On the thumb side of a wearable toy hand there is an open corner between the round seat of a knob and the frame's side. Please design the piece that covers it.

Take the centre of a 4 mm ribbed socket in the frame as datum; it opens upward in a flat boss 6.6 mm wide. The corner to cover lies 15 to 28 mm ahead of the socket and 8 to 31 mm inward from it. The seat's edge bounds it: 28 mm inward at 14.5 mm ahead, and 30.4 mm inward at 22.5 mm ahead. There the seat's top stands 1.6 mm above the boss.

The piece carries nothing but a child's touch and is fitted by hand from above. Make 100,000 a year for indoor use.

With no working load, this is a thin cover: an ABS moulding, 2 mm thick, with a panel raised to 2.7 mm. It is flat underneath, so the mould parts there.

Two 4 mm pegs, 3 mm long, press into ribbed sockets in the frame and need no tool. Round the first peg, at the datum, the plate widens to a disc of 12.6 mm, 2.8 mm thick, which sits on the boss. From there an arm runs forward and inward to the open corner, where the second peg stands 23 mm ahead of the first and 26 mm inward. The two bosses set the cover level.

The inner edge follows the knob seat with less than 1 mm of gap. The pegs take a push inward. Should they give, the cover meets that edge, as the seat's top is higher than the cover's underside. A small hole and a slot finish the top. A half-round bar runs 11 mm out from the outer edge toward the frame's side, and rests on nothing.

The second peg is there for a child's touch. With the first alone, the far corner lies 42 mm from the peg with nothing under it, so a press of only 5 N there tips the disc over the boss's edge, 3 mm from the peg's centre, and pulls at the peg with 5 × (42 − 3) / 3 = 65 N, more than a short peg pressed in by hand can be trusted to hold; a push outward just turns the cover.

With both pegs, the worst press is on the half-round bar's end, 16 mm beside the line through them: 5 N there pulls at the two together with 5 × (16 − 3) / 3 = 22 N. Along that line the press lies 11 mm from the first peg and 24 mm from the second, so the first takes 22 × 24 / 35 = 15 N. A socket's four ribs stand 0.1 mm into the peg's way, and each is crushed to a face about 0.3 mm wide and 2.6 mm long. At 40 N/mm², where ABS yields, and a friction of 0.3 they hold 4 × 0.3 × 2.6 × 40 × 0.3 = 37 N, and still 19 N when creep has taken half of it.

The frame's designer is asked for the second socket, without which that peg hangs free: ribbed like the first and more than 3 mm deep, in a boss 6.6 mm wide that is level with the first. Along the line to the first it is 0.4 mm longer than round, since the 35 mm between the pegs varies a little from moulding to moulding. The two ribs across that line then hold this peg alone: 19 / 2 = 9 N after creep, against its share of 22 − 15 = 7 N. A web joins the boss to the knob seat from 21 to 26 mm ahead of the datum, clear of the screw notch in the seat's side just behind. There the boss stands clear of the thumb socket's bar, which lies lower in the frame and reaches 21.7 mm inward, so the frame's mould still draws straight up and down.

The part in FreeCAD (millimetres):

```python
"""Index brace: the cover of the open corner.

In the result the brief's datum, the socket's centre, lies at (-1.5, -44), and the cover's underside at z = 0.
Ahead is -X, inward +Y and up +Z. brace() draws the mirror image, with the first peg at y = 44.
"""

import FreeCAD as App
import Part
from FreeCAD import Vector

PIN = 4.0
BRACE_AT = (-1.5, 44)
SEAT_PEG = (-24.5, 18)  # the second peg, beside the knob seat


def outline(*corners):
    """A flat face through corners (x, y)."""
    points = [Vector(x, y, 0) for x, y in corners]
    return Part.Face(Part.makePolygon(points + points[:1]))


def bar(a, b, width):
    """A slot-shaped face from a to b."""
    a, b = Vector(*a, 0), Vector(*b, 0)
    along = (b - a).normalize() * (width / 2)
    side = Vector(-along.y, along.x, 0)
    return Part.Face(Part.Wire([
        Part.LineSegment(a - side, b - side).toShape(),
        Part.Arc(b - side, b + along, b + side).toShape(),
        Part.LineSegment(b + side, a + side).toShape(),
        Part.Arc(a + side, a - along, a - side).toShape(),
    ]))


def slab(face, low, high):
    return face.translated(Vector(0, 0, low)).extrude(Vector(0, 0, high - low))


def disc(centre, d, low, high):
    return Part.makeCylinder(d / 2, high - low, Vector(*centre, low))


def half_round_bar(a, length, d):
    """The upper half of a round bar along Y."""
    start, end = a - Vector(d / 2, 0, 0), a + Vector(d / 2, 0, 0)
    profile = Part.Wire([
        Part.Arc(start, a + Vector(0, 0, d / 2), end).toShape(),
        Part.LineSegment(end, start).toShape(),
    ])
    return Part.Face(profile).extrude(Vector(0, length, 0))


def peg(at, d, root, end):
    """A downward peg with a lead-in."""
    lead = end + 0.4
    shank = Part.makeCylinder(d / 2, root - lead, Vector(*at, lead))
    tip = Part.makeCone(d / 2 - 0.3, d / 2, lead - end, Vector(*at, end))
    return shank.fuse(tip)


def brace():
    plan = outline((BRACE_AT[0] - 4.5, BRACE_AT[1] + 1), (-17, 35.5), (-25, 35.5), (-26, 24), (-30, 13), (-16, 16.3), (-14, 24), (BRACE_AT[0] + 2, BRACE_AT[1] - 4.5))
    piece = slab(plan, 0, 2).fuse(disc(BRACE_AT, 12.6, 0, 2.8))
    piece = piece.fuse(slab(outline((-17.4, 35), (-24.6, 35), (-25.6, 24.3), (-14.4, 24.3), (-8, 32)), 1, 2.7))
    piece = piece.cut(disc(BRACE_AT, 7.4, 1.9, 3))
    piece = piece.fuse(half_round_bar(Vector(-21, 35, 0), 11.6, 6)).removeSplitter()
    piece = piece.cut(slab(bar((-12.5, 33.5), (-9, 37), 1.8), -1, 4))
    piece = piece.cut(disc((-19.5, 31), 1.6, -1, 4))
    for at in (BRACE_AT, SEAT_PEG):
        piece = piece.fuse(peg(at, PIN, 0, -3))
    return piece.removeSplitter()


result = brace().mirror(Vector(0, 0, 0), Vector(0, 1, 0))
Part.show(result)
```
